Inside the inlet of an oil diffusion pump, a cold cap hangs from a copper rib. This part fixes the rib to the water-cooled steel wall and passes the cap's heat into it.

- Datums: the pump's axis and the inlet face above.
- Wall: inside radius 92.5 mm at 60 below the face, leaning inward by 15° toward the top.
- Rib end: flat, 24 wide and 5 thick, rising at 30° toward the wall, so that its upper side faces the axis. Its 6.6 hole meets this part 81.6 from the axis and 58.8 below the face. An M6 x 16 bolt goes through it.
- The bolt is reached with a socket straight through the 150 mm inlet bore.
- With the rib removed, a jet stack 148.4 across must pass.
- High vacuum: no trapped air.
- 400 a year.

The bolt sits 81.6 from the axis, behind the edge of a 75 mm radius inlet, so an upright bolt could not be reached. With the seat tilted 30° toward the axis, the bolt's line crosses the inlet face 81.6 - 58.8 × tan 30° = 48 from the axis, well inside the bore.

The block is sawn from mild steel bar, which welds to the steel wall. It is 25 wide, to carry the 24 mm rib, and 12 thick. The end toward the wall is cut at 15° to its thickness. Together with the 30° tilt, that lays it against the wall's own lean and gives the heat a short path. The end is flat and the wall is round, so they touch at the block's two sides and stand 92.5 - √(92.5² - 12.5²) = 0.8 mm apart in the middle. The heat crosses through the weld, which runs along the top and both sides. The seam below stays open, so that the gap holds no trapped air.

Its innermost corner stays 76 from the axis, so the 148.4 stack passes with 1.8 to spare.

The M6 thread runs right through. The bolt fills 16 - 5 = 11 of the 12 mm, and air in the thread escapes below. A blind hole would release it slowly into the vacuum.

The model, in FreeCAD:

```python
"""Boss. The rib's seat lies on z = 0."""

import math

import FreeCAD as App
import Part
from FreeCAD import Vector

BOSS_L = 14.5
BOSS_W = 25
BOSS_T = 12
BOSS_EDGE = 6.5
BOSS_MITRE = 15

# Side profile; BOSS_L is the length at mid-thickness
mitre_x = BOSS_EDGE - BOSS_L
mitre_dx = BOSS_T / 2 * math.tan(math.radians(BOSS_MITRE))
profile = Part.makePolygon([
    Vector(mitre_x - mitre_dx, -BOSS_W / 2, 0),
    Vector(BOSS_EDGE, -BOSS_W / 2, 0),
    Vector(BOSS_EDGE, -BOSS_W / 2, -BOSS_T),
    Vector(mitre_x + mitre_dx, -BOSS_W / 2, -BOSS_T),
    Vector(mitre_x - mitre_dx, -BOSS_W / 2, 0),
])
boss = Part.Face(profile).extrude(Vector(0, BOSS_W, 0))

hole = Part.makeCylinder(3, BOSS_T + 2, Vector(0, 0, -BOSS_T - 1))  # M6, through so that it vents
boss = boss.cut(hole)

result = boss
Part.show(result)
```
